This drum joins a robot's last drive to its tool plate and houses a circuit board. Take the tool face as z = 0, with z running back. The tool plate, 75 mm across, meets the drum at z = 5; its 63.96 mm spigot reaches z = 9, and four M4 screws pass through it on 53 mm, at 22.5° and every 90° from there. The drive's output face is at z = 27, with a 15 mm pilot, six M4 threads on 23 mm, at 0° and every 60° from there, and a 3 mm dowel on 31 mm at 330°, midway between two screws. A fixed 75 mm band ends at z = 28. The board is 62 mm across and stands on two M2.5 screws on 45 mm, at 180 and 315°. An M12 × 1 panel socket with a 15 mm flange points outward at 90°, z = 14.4. Torque reaches 20 N m, in kitchen steam; 1,000 drums are made a year.

Pilot, spigot bore and outside are concentric circles, so the drum is turned from 6061-T6, then drilled and tapped.

It is 75 mm across, flush with its neighbours. A 64 mm bore, 15.5 mm deep, centres the tool plate and gives the board its room. The rear rim stops 0.5 mm short of the fixed band.

The wall is 5.5 mm thick. An M4 thread in it would leave under 1 mm each side, so the tool plate's screws run through the hollow into a 6.5 mm floor. Over the drive's screws the floor is thinned to 5 mm. Six M4 hold 6 × 4 kN × 0.15 × 11.5 mm = 41 N m by friction, twice the load. Should the sealant on the drive's face lower the friction from 0.15 to 0.10, they still hold 28 N m.

A 16 mm spot face, 1 mm deep at its middle, gives the socket's flange a flat seat on the round side and leaves 4.5 mm of wall for the M12 thread.

Bare metal joints would let steam in to the board, and so would the six threads for the tool plate and the board, which run through the floor to the gap at the band. So anaerobic flange sealant goes on the front rim, the drive's face and the socket's seat, and under the tool plate's screw heads, with an activator, as it cures slowly on aluminium. Thread locker on those six screws seals their threads. Steam can still come in by the tool plate's own through holes, four M6 threads and one for a 6 mm dowel, and by the drive's hollow shaft, so the board's designer is asked for an acrylic conformal coating, 0.05 mm thick, with the connectors masked.

CAD program (CadQuery, mm):

```python
"""Tool housing."""

import cadquery as cq

WRIST_Z = 97
LEAD = 0.5
GAP = 0.5
FLOOR = 5  # of a link, on the output flange
CLEAR = {2.5: 2.9, 3: 3.4, 4: 4.5, 5: 5.5, 6: 6.6}
OUTPUT = {1: 146, 2: 79, 3: 74, 4: -162, 5: 18, 6: -70}  # where each output face lies on its axis
WRIST_D = 75
TOOL_RIM = 5
TOOL_FLOOR = 20.5
TOOL_BORE = 64
TOOL_PCD = 53
TOOL_SCREWS = (22.5, 112.5, 202.5, 292.5)
TOOL_POSTS = (180, 315)
PORT_Z, PORT_FLAT, PORT_THREAD = 14.4, 36.5, 12
POST_PCD = 45

# The output flange
HUB_PILOT = 15
HUB_PCD, HUB_SCREWS, HUB_SCREW = 23, 6, 4  # its screws hold 41 N m by friction
HUB_DOWEL_PCD = 31
S14_D = 68

back = WRIST_Z + OUTPUT[6]
rim_r = WRIST_D / 2
bore_r = TOOL_BORE / 2
pilot_r = HUB_PILOT / 2
recess_r = (HUB_DOWEL_PCD + 6) / 2
seat_r = (S14_D + 2) / 2
EDGE = 0.3

housing = (
    cq.Workplane("XZ")
    .polyline([
        (bore_r, TOOL_RIM + LEAD), (bore_r + LEAD, TOOL_RIM),
        (rim_r - EDGE, TOOL_RIM), (rim_r, TOOL_RIM + EDGE),
        (rim_r, back + GAP - EDGE), (rim_r - EDGE, back + GAP),
        (seat_r, back + GAP), (seat_r, back),
        (pilot_r + LEAD, back), (pilot_r, back - LEAD),
        (pilot_r, back - FLOOR + LEAD), (pilot_r + LEAD, back - FLOOR),
        (recess_r, back - FLOOR), (recess_r, TOOL_FLOOR),
        (bore_r, TOOL_FLOOR),
    ])
    .close()
    .revolve(360, (0, 0, 0), (0, 1, 0))
)

# Screw and dowel holes of the floor that lies on the output flange
housing = (
    housing.copyWorkplane(cq.Workplane("XY", origin=(0, 0, back)))
    .polarArray(HUB_PCD / 2, 0, 360, HUB_SCREWS)
    .hole(CLEAR[HUB_SCREW])
    .polarArray(HUB_DOWEL_PCD / 2, -180 / HUB_SCREWS, 360, 1)
    .hole(3)
    # These six threads run through the floor: thread locker seals them against steam
    .polarArray(TOOL_PCD / 2, TOOL_SCREWS[0], 360, len(TOOL_SCREWS))
    .hole(4)
    .polarArray(POST_PCD / 2, TOOL_POSTS[0], TOOL_POSTS[1] - TOOL_POSTS[0], 2)
    .hole(2.5)
)

port = cq.Workplane("XZ", origin=(0, PORT_FLAT, PORT_Z))
housing = housing.cut(port.circle(16 / 2).extrude(-2))
housing = housing.cut(port.circle(PORT_THREAD / 2).extrude(6))  # M12 x 1 panel socket

result = housing
```
